The rear end of a servo motor has to be closed over its encoder, and opened again when the encoder is adjusted.

- Datum: the motor's rear face, z outward, and the motor axis.
- The motor offers a 72 bore, 5.5 deep, and M3 threads 10 deep at (22, 35) and its quarter turns.
- The encoder is 44 across and stands 2 mm out of the rear face. It must not be touched.
- The body is 80 square with corner channels, walls 26.5 from the axis and root R5.5. Mounting screws and their key pass there.
- IP65, against water jets and dust.
- It must come off its seal without damage to the sealing faces.
- 10,000 a year.

A thin lid with a spigot and a raised middle suits die casting, so it is A380 with only the spigot and joint face turned and the screw holes countersunk.

The rim is 3 mm thick, enough to sink M3 heads flush. A flat lid of that thickness would leave 1 mm over the encoder, with no clearance. The middle therefore rises another 3 mm as a 72 mm boss. Its roof is 2.5 thick and stays 1.5 clear of the encoder.

The spigot is 71.95 across and 5 long, with a groove for a 1.5 O-ring. That ring grips when the cover is pulled, so two opposite corner channels have a notch, 6 wide and 1.5 high, for a screwdriver. The notches start 37.2 from the axis, outside the 36 radius of the seal.

The part in build123d (millimetres):

```python
"""End cover."""

import math
from build123d import *

SIDE = 80
CHANNEL = 26.5  # from the centre to the walls of the corner channels, which clear the mounting bolts
LOBE_R = 4.5
CHANNEL_R = 5.5
LOBE_HOLE = (22, 35)  # each of the eight lobes can take a screw
COVER_L = 3
DOME_D, DOME_H = 72, 3
PRY_NOTCH, PRY_AT = (6, 1.5), 37.2  # width and height, in two corner channels of the cover and outside its O-ring
STOCK = 0.5  # on faces that are machined
DRAFT = 1.5
CORE_DRAFT = 3
CAST_R = 1
SEAT_D = 75
SPIGOT_L = 5
SPIGOT_PLAY = 0.05
CORD_AT = 2.2
GROOVE_W = 2
GROOVE_DEEP = 1.15
COVER_SEAT_D = 72
LEAD_IN = 0.5
CLEAR = {2.5: 2.9, 3: 3.4, 4: 4.5}


def polar(radius, angle):
    return radius * math.cos(math.radians(angle)), radius * math.sin(math.radians(angle))


def turned(point, angle):
    c, s = polar(1, angle)
    return point[0] * c - point[1] * s, point[0] * s + point[1] * c


def lean(height, angle=CORE_DRAFT):
    return height * math.tan(math.radians(angle))


OTHER_SCREWS = [turned(LOBE_HOLE, 90 * k) for k in range(4)]  # the cover's screws, in four of the lobes
BODY_CORNERS = [(*turned((x, y), 90 * k), r) for k in range(4)
                for x, y, r in ((SIDE / 2, CHANNEL, LOBE_R), (CHANNEL, CHANNEL, CHANNEL_R), (CHANNEL, SIDE / 2, LOBE_R))]


def outline(corners, plane=Plane.XY):
    """A face through corners (x, y), or (x, y, radius) where they are rounded."""
    with BuildSketch(plane) as face:
        with BuildLine():
            Polyline(*[corner[:2] for corner in corners], close=True)
        make_face()
        for corner in corners:
            if len(corner) > 2:
                fillet(face.vertices().sort_by_distance((*corner[:2], 0))[0], corner[2])
    return face.sketch


def section(*corners):
    """Half a section through the axis, from (radius, z) corners."""
    return outline(corners, Plane.XZ)


def spigot_path(face, way, seat=SEAT_D):
    """A spigot with its O-ring groove, from the root to the tip."""
    r, root = (seat - SPIGOT_PLAY) / 2, seat / 2 - GROOVE_DEEP
    near, far = CORD_AT - GROOVE_W / 2, CORD_AT + GROOVE_W / 2
    steps = [(r, 0), (r, near), (root, near), (root, far), (r, far), (r, SPIGOT_L - LEAD_IN), (r - LEAD_IN, SPIGOT_L)]
    return [(radius, face + way * along) for radius, along in steps]


def spigot_cut(face, way, seat=SEAT_D):
    return section((SIDE, face), *spigot_path(face, way, seat), (SIDE, face + way * SPIGOT_L))


def on_face(points, z, way):
    return [Location(Plane((x, y, z), (1, 0, 0), (0, 0, way))) for x, y in points]


def countersink(size, deep):
    """A clearance hole for an ISO 10642 head, from z = 0 down."""
    head, hole = 1.12 * size, CLEAR[size] / 2
    with BuildPart() as sink:
        revolve(section((0, 0), (head, 0), (hole, hole - head), (hole, -deep), (0, -deep)), Axis.Z)
    return sink.part


def pry_notches():
    """A screwdriver's blade goes in here and lifts the cover off its O-ring."""
    wide, high = PRY_NOTCH
    with BuildPart() as notches:
        with BuildSketch(Plane.XY.offset(-STOCK)):
            with PolarLocations(PRY_AT, 2, 45):
                RectangleRounded(wide, wide, CAST_R / 2, align=(Align.MIN, Align.CENTER))
        extrude(amount=high + STOCK, taper=CORE_DRAFT)
    return notches.part


def end_cover_casting():
    front, top = -SPIGOT_L, COVER_L + DOME_H
    spigot, bore, wall = COVER_SEAT_D / 2 + STOCK, COVER_SEAT_D / 2 - 3, 2.5
    with BuildPart() as cover:
        extrude(outline(BODY_CORNERS, Plane.XY.offset(-STOCK)), amount=COVER_L + STOCK, taper=DRAFT)
        revolve(section((0, front), (spigot, front), (spigot + lean(SPIGOT_L), 0), (DOME_D / 2, 0), (DOME_D / 2, COVER_L),
                        (DOME_D / 2 - lean(DOME_H), top, 1.5), (0, top)), Axis.Z)
        revolve(section((0, front), (bore, front), (bore - lean(top - wall - front), top - wall, 1.5), (0, top - wall)), Axis.Z, mode=Mode.SUBTRACT)
        add(pry_notches(), mode=Mode.SUBTRACT)
    return cover.part


with BuildPart() as cover:
    add(end_cover_casting())
    revolve(spigot_cut(0, -1, COVER_SEAT_D), Axis.Z, mode=Mode.SUBTRACT)
    with Locations(*on_face(OTHER_SCREWS, COVER_L, 1)):
        add(countersink(3, COVER_L), mode=Mode.SUBTRACT)

result = cover.part
```
